Vacuum for a small suction cup has to pass along a stem on a robot's tool. The stem goes through a 12.2 mm hole in a holder 10 mm thick. Two thin M12 × 1 nuts, each 6 mm high, clamp it there, and a few millimetres of height adjustment are wanted.

Take the holder's front face as datum. The cup's seat should lie 65 to 85 mm ahead of it, so that the cup reaches into a bin before the gripper does. The cup has an M5 male thread 5 mm long, and its lip stands 14.6 mm beyond its seat. At the rear a hose fitting with an M5 male thread, 4 mm long, screws in. The vacuum is 0.8 bar. A knock of 50 N sideways at the lip must not bend the stem. Keep it light. Quantity: 1,000 a year.

I turn the stem from 6061-T6 bar, 91 mm long, and anodise it. A 4.2 mm hole runs right through, which is also the drill size for M5, so both ends are simply tapped 7 mm deep for fitting and cup.

The rear 29 mm carry the M12 × 1 thread. Holder and nuts take 22 mm of it, which leaves 1 mm behind them and 6 mm ahead. The thread needs about three pitches, 3 mm, to run out before the shoulder, so the stem can shift 1 mm forward and 3 mm back. With only 3 mm ahead of the nuts it could hardly shift back, which would miss the few millimetres wanted. Ahead of the thread the stem is 14 mm thick, and the cup's seat comes 74 mm ahead of the holder, or 71 to 75 mm over the whole adjustment.

The knock is worst where the thread leaves the front nut, 83 mm from the lip: 50 N × 83 mm = 4.1 N m. On a thread core of 10.8 mm with the hole in it, that gives 34 MPa, about an eighth of the alloy's yield. Steel would add mass and no use.

The model, in OpenSCAD:

```openscad
// Suction stem. Z points ahead, toward the cup; the holder's front face lies at Z = 78.

$fn = 96;
eps = 0.01;

LEAD = 0.5;
HOLDER_Z = 68;
HOLDER_THICK = 10;
STEM_Z = [61, 152];
STEM_D = 14;
STEM_THREAD = 12;
STEM_NUT = 6;

STEM_SHOULDER = HOLDER_Z + HOLDER_THICK + STEM_NUT + 6;  // half of the 6 lets the thread run out, half lets the stem shift back

THREAD_LEAD = 0.7;
BORE_R = 2.1;
TAP_D = 5;
TAP_DEPTH = 7;

// The vacuum passes through it; both ends are tapped M5.
module suction_stem() {
    z0 = STEM_Z[0];
    z1 = STEM_Z[1];

    difference() {
        rotate_extrude()
            polygon([
                [BORE_R, z0],
                [STEM_THREAD / 2 - THREAD_LEAD, z0],
                [STEM_THREAD / 2, z0 + THREAD_LEAD],
                [STEM_THREAD / 2, STEM_SHOULDER],
                [STEM_D / 2, STEM_SHOULDER + 0.5],
                [STEM_D / 2, z1 - LEAD],
                [STEM_D / 2 - LEAD, z1],
                [BORE_R, z1]
            ]);

        translate([0, 0, z0 - eps])
            cylinder(d = TAP_D, h = TAP_DEPTH + eps);
        translate([0, 0, z1 - TAP_DEPTH])
            cylinder(d = TAP_D, h = TAP_DEPTH + eps);
    }
}

suction_stem();
```
